- Joins one solid wire to a circuit board by cutting through its insulation; no stripping. 16,000,000 a year.
- Wire: copper 0.40 to 0.64 mm, pushed down from above by a punch tool until its centre lies about 10.1 mm above the board.
- Plastic pocket that holds the contact, open at the board: 3.1 x 0.7 mm there, 12.9 mm deep, narrowing by 0.5° a side. A lead-in takes up the lowest 0.3 mm. The contact is pushed in from below and must stay put until it is soldered.
- Board: 1.2 mm thick, plated hole of 1.1 mm on the pocket's axis, soldered from underneath.
- Current 1.5 A; indoors, -10 to 60 °C.

A flat fork does this without any bends, so it can be stamped in a progressive die. Phosphor bronze gives the spring, and tin plating suits a joint that stays still.

The slit is 0.32 mm wide: under the thinnest copper, yet not much under the 0.4 mm strip, so the punch survives. Its parallel sides end 7 mm above the board, which leaves arms only about 3.1 mm long below the wire and about 1.2 mm wide. They are stiff enough to flatten the copper. A V mouth, 1.3 mm wide and 1.1 mm high, cuts the insulation and leads the wire in.

The body is 3 mm wide, and two pairs of barbs bite 0.05 mm into each side of the pocket. At the slit's root the fork fills the pocket. The tips stop at 12.6 mm, 0.3 mm short of its end. The pointed tail, 0.8 x 0.4 mm, measures 0.89 mm across its corners, passes the hole and stands 0.5 mm proud for solder.

The part in OpenSCAD (millimetres):

```openscad
// IDC contact. Flat in x and y, with its shoulder on y = 0.

$fn = 96;

DRAFT = 0.5;
SLOPE = tan(DRAFT);
SHEATH_L = 3.1;
FORK_T = 0.4;
FORK_W = 3;
FORK_TIP_W = 2;
FORK_H = 12.6;
TAIL_W = 0.8;
TAIL_L = 1.7;
// short, stiff arms cut the insulation and flatten the copper
SLIT = 0.32;
SLIT_Z = 7;
MOUTH_W = 1.3;
MOUTH_H = 1.1;
FORK_BARBS = [0.6, 2.2];
FORK_BARB_W = 3.2;
FORK_BARB_LAND = 0.4;
FORK_BARB_L = 1.1;

function both_sides(points) = concat(
    points,
    [for (i = [len(points) - 1 : -1 : 0]) [-points[i][0], points[i][1]]]
);

// Pointed tail, shoulder, barbs that grip the block's pocket, tapered arms whose root fills it.
module fork_outline() {
    barbs = [
        for (z = FORK_BARBS)
            let (crest = FORK_BARB_W / 2 - z * SLOPE)
            each [
                [FORK_W / 2, z],
                [crest, z],
                [crest, z + FORK_BARB_LAND],
                [FORK_W / 2, z + FORK_BARB_L]
            ]
    ];
    polygon(both_sides(concat(
        [
            [TAIL_W / 4, -TAIL_L],
            [TAIL_W / 2, TAIL_W / 2 - TAIL_L],
            [TAIL_W / 2, 0],
            [FORK_W / 2, 0]
        ],
        barbs,
        [
            [SHEATH_L / 2 - SLIT_Z * SLOPE, SLIT_Z],
            [FORK_TIP_W / 2, FORK_H]
        ]
    )));
}

// The V that cuts the insulation and leads the copper into the slit.
module fork_mouth() {
    polygon(both_sides([
        [SLIT / 2, FORK_H - MOUTH_H],
        [MOUTH_W / 2, FORK_H],
        [MOUTH_W / 2, FORK_H + FORK_T]
    ]));
}

module slit() {
    hull()
        for (y = [SLIT_Z, FORK_H + FORK_T])
            translate([0, y]) circle(d = SLIT);
}

module fork() {
    linear_extrude(height = FORK_T, center = true)
        difference() {
            fork_outline();
            fork_mouth();
            slit();
        }
}

fork();
```
